On a baby walker, a parent turns this screw by hand to park a front wheel or let it run. Depths are in mm from the outer end of the wheel's spigot.

- Spigot: 26 across, its end dished 4 degrees inward. Bore 14.6 down to 6.5, then six spring fingers that narrow to a bore of 12.4 and end at 21.5.
- Wheel: turns on the spigot. Its hub face, 29 across, must be held level with the spigot's end when the screw is home. A sponge washer behind the wheel, then squeezed by 1, brakes it.
- Nut: from 46.7 to 79.7 deep, for a 14 mm thread of 4 mm pitch and 60 degree form, 1.4 deep.
- An O-ring, 10 x 2.5, must grip the 14.6 bore at every setting.
- Backed off by 1.5 (135 degrees), the screw must stop against the fingers and stay captive, even at 1 N·m.
- Children touch it: no sharp edges.
- The maker's moulds cannot turn a core.
- 200,000 a year.

Since no core may turn, the thread has to draw sideways. The mould parts along the screw's axis and through its finger rib, and a slide cores the shank to an 8 mm bore at the tip, so that it is no thick solid rod. ABS gives a stiff thread and a clean head.

The head is 33 mm across, so it overlaps the 29 mm hub face. Its underside is a 4 degree cone that bears all over the dished spigot. A rounded rib, 6.4 mm high, gives fingers their hold. The edges where its two arched ends meet its flanks are rounded to 1 mm, down into the head. Left plain, they would stand at about 100 degrees and miss the need for no sharp edges.

The O-ring sits in a groove 10.6 mm across, centred 3.8 mm under the head. The 14.6 mm bore squeezes its cord from 2.5 to 2.0 mm, and 1.5 mm of travel does not bring it out.

Below the groove the shank necks to 12 mm, where the fingers lie. The neck ends in a square shoulder 23.0 mm down, 1.5 mm past the fingers' ends, and that is the stop. The overlap is 0.8 mm all round, about 26 mm² after the gaps between fingers.

CAD program (CadQuery, mm):

```python
"""Hub screw."""

from math import radians, tan
import cadquery as cq

CORE_DRAFT = 0.6
WALL = 2.2
PLAY = 0.2
SHELL_H = 16
WHEEL_GAP = 1.5
SPIGOT_D = 26
HUB_L = 19
HUB_SEAT = SHELL_H + WHEEL_GAP + HUB_L
TENON_H = 8
HEAD_D = 33
HEAD_T = 2.6
FINGER_RIB_H = 6.4
THREAD_D, PITCH, THREAD_DEPTH, THREAD_PLAY, THREAD_NIP = 14, 4, 1.4, 0.3, 0.04  # nip: how far the tightened flanks press
SHANK_BORE, DISH_ANGLE = 8, 4  # the head's underside is a cone, and bears all over a dished seat
NUT_H = 33
NUT_TURNS = 8
RING_Z = -3.8
GLAND_D = 10.6
GLAND_W = 3
LOCK_L = 6.5
BACK_OFF = 135
CATCH_L = 15
CATCH_BARB = 0.8
CATCH_R, CATCH_END = THREAD_D / 2 - CATCH_BARB, HUB_SEAT - LOCK_L - CATCH_L
HUB_GRIP = HUB_SEAT + SHELL_H - TENON_H + WALL


def post(d, root, tip):
    """A drafted post or core pin, d across at the height root."""
    return cq.Workplane("XY", origin=(0, 0, root)).circle(d / 2).extrude(tip - root, taper=CORE_DRAFT)


def dish(r):
    """The height of a thumb screw's seat at that radius."""
    return r, (r - SPIGOT_D / 2) * tan(radians(DISH_ANGLE))


def thread_ridge(angle):
    """The groove of the coarse 60 degree thread in a screw, from +X."""
    inner, outer = THREAD_D / 2 - THREAD_DEPTH, THREAD_D / 2 + 0.6
    flank = [(r, PITCH / 3 - (THREAD_D / 2 - r) * tan(radians(30))) for r in (inner, outer)]
    helix = cq.Wire.makeHelix(PITCH, PITCH * angle / 360, THREAD_D / 2)
    return (
        cq.Workplane("XZ")
        .polyline([(r, -z) for r, z in flank] + flank[::-1])
        .close()
        .sweep(helix, isFrenet=True)
    )


def shank_core(grip, past):
    """The hollow in a thumb screw, carried on past its tip."""
    return post(SHANK_BORE + 2 * past * tan(radians(CORE_DRAFT)), -grip - NUT_H - past, 1)


def thumb_screw(grip, turn):
    """A hollow screw under a round head with a finger rib; when tight, the rib stands at turn from the nut's corners."""
    tip, r, head, rib_top = 0.8 - grip - NUT_H, THREAD_D / 2, HEAD_D / 2, HEAD_T + FINGER_RIB_H
    groove_z = -grip - NUT_H / 2 + THREAD_PLAY / 2 + THREAD_NIP + PITCH * (turn - 90) / 360
    gland = [
        (r, RING_Z - GLAND_W / 2 - 0.3),
        (GLAND_D / 2, RING_Z - GLAND_W / 2),
        (GLAND_D / 2, RING_Z + GLAND_W / 2),
        (r, RING_Z + GLAND_W / 2 + 0.3),
    ]
    screw = (
        cq.Workplane("XZ")
        .polyline([
            (0, tip - 0.4), (r - 1, tip), (r, tip + 1), *gland, dish(r), dish(head),
            (head, HEAD_T - 0.4), (head - 0.4, HEAD_T), (0, HEAD_T + 0.6),
        ])
        .close()
        .revolve()
    )

    # the rib, arched, with its flanks hollowed against sinking and its foot sunk in the head
    rib = (
        cq.Workplane("YZ", origin=(-head, 0, 0))
        .polyline([
            (-4.8, HEAD_T), (-2.5, HEAD_T + 1), (-2, rib_top), (2, rib_top),
            (2.5, HEAD_T + 1), (4.8, HEAD_T), (4.8, HEAD_T - 2), (-4.8, HEAD_T - 2),
        ])
        .close()
        .extrude(2 * head)
        .edges("|X").edges(">>Z[-2]").fillet(2)
        .edges("|X").edges(">Z").fillet(1.6)
    )
    limit = (
        cq.Workplane("YZ")  # so its seam lies clear of the rib's ends
        .moveTo(0, 0)
        .lineTo(head - 0.8, 0)
        .lineTo(head - 0.8, rib_top + 1 - FINGER_RIB_H)
        .tangentArcPoint((head - 0.8 - FINGER_RIB_H, rib_top + 1), relative=False)
        .lineTo(0, rib_top + 1)
        .close()
        .revolve()
    )
    # the rounding of each arched end follows its edge from the top down both flanks
    rib = rib.intersect(limit).edges("not |X").edges(">Z").fillet(1)
    screw = screw.union(rib)

    groove = thread_ridge(360)
    for k in range(NUT_TURNS + 2):
        screw = screw.cut(groove.translate((0, 0, groove_z + (k - NUT_TURNS // 2 - 1) * PITCH)))
    return screw.cut(shank_core(grip, 1))


r, neck, shoulder = THREAD_D / 2, CATCH_R - PLAY, CATCH_END - HUB_SEAT - PITCH * BACK_OFF / 360
# the neck, whose shoulder meets the ends of the spigot's fingers
neck_cut = (
    cq.Workplane("XZ")
    .polyline([(r + 1, 1 - LOCK_L), (neck, -2 - LOCK_L), (neck, shoulder), (r + 1, shoulder - 0.05)])
    .close()
    .revolve()
)

result = thumb_screw(HUB_GRIP, 0).cut(neck_cut)
```
